Two wheel cheeks hang under the deck of a 680 kg barn robot, with their inner faces 474 mm apart. They reach 203 mm below the deck and 130 mm fore and aft of the axle line. Design the crosspiece that stops them splaying; one goes in front of the axle and one behind.

Each wheel pushes up with as much as 2.9 kN, 106 mm outside the middle of its cheek. Gearboxes and their wells in the deck fill everything within 92 mm of the axle line. The deck is 12 mm thick and may have openings outside the wells. A fillet weld runs along each corner between cheek and deck. Fitters reach past this piece to the gearboxes. Wet floor, ammonia. We need 800 a year.

Each wheel bends its cheek with 2,900 × 0.106 = 307 Nm, and two crosspieces share that, 154 Nm each. A flat plate on edge does it: S235, laser-cut, 10 mm thick, 474 mm long to fill the space between the cheeks, and 135 mm deep so that it holds them over most of their height.

A slot of 300 by 60 mm runs along its middle. The section left there has 27,700 mm³, so the stress is about 6 MPa.

Two tabs, 26 mm wide and 8 mm high, stand in slots of the deck and place the plate for welding without a jig. They lie 160 mm either side of the middle. The upper corners are cut off by 10 mm to clear the welds between cheek and deck. All cut edges are broken by 0.3 mm, because hands pass them. It is powder-coated with the frame after welding.

The model, in CadQuery:

```python
"""Rib, drawn lying flat: y points up in the robot, and y = 0 is the deck's underside. DECK_Z and RIB_Z are heights above the floor."""

import cadquery as cq

DECK_Z = 265
CHEEK_X = 237
RIB_T = 10
RIB_Z = 130
TENON_W = 26
TENON_H = 8
RIB_TENONS = (-160, 160)
EDGE_BREAK = 0.3  # brushed on the cut edges that a hand meets


def tenons(y, *xs, w=TENON_W, h=TENON_H):
    """Tabs on the edge that lies at y."""
    return cq.Workplane("XY").pushPoints([(x, y) for x in xs]).rect(w, 2 * h).extrude(RIB_T)


rib = (
    cq.Workplane("XY")
    .moveTo(0, (RIB_Z - DECK_Z) / 2)
    .rect(2 * CHEEK_X, DECK_Z - RIB_Z)
    .extrude(RIB_T)
    .edges("|Z and >Y")
    .chamfer(10)
    .union(tenons(0, *RIB_TENONS))
    .pushPoints([(0, (RIB_Z - DECK_Z) / 2)])
    .slot2D(300, 60)
    .cutBlind(RIB_T)
    .faces("|Z")
    .edges()
    .chamfer(EDGE_BREAK)
)

result = rib
```
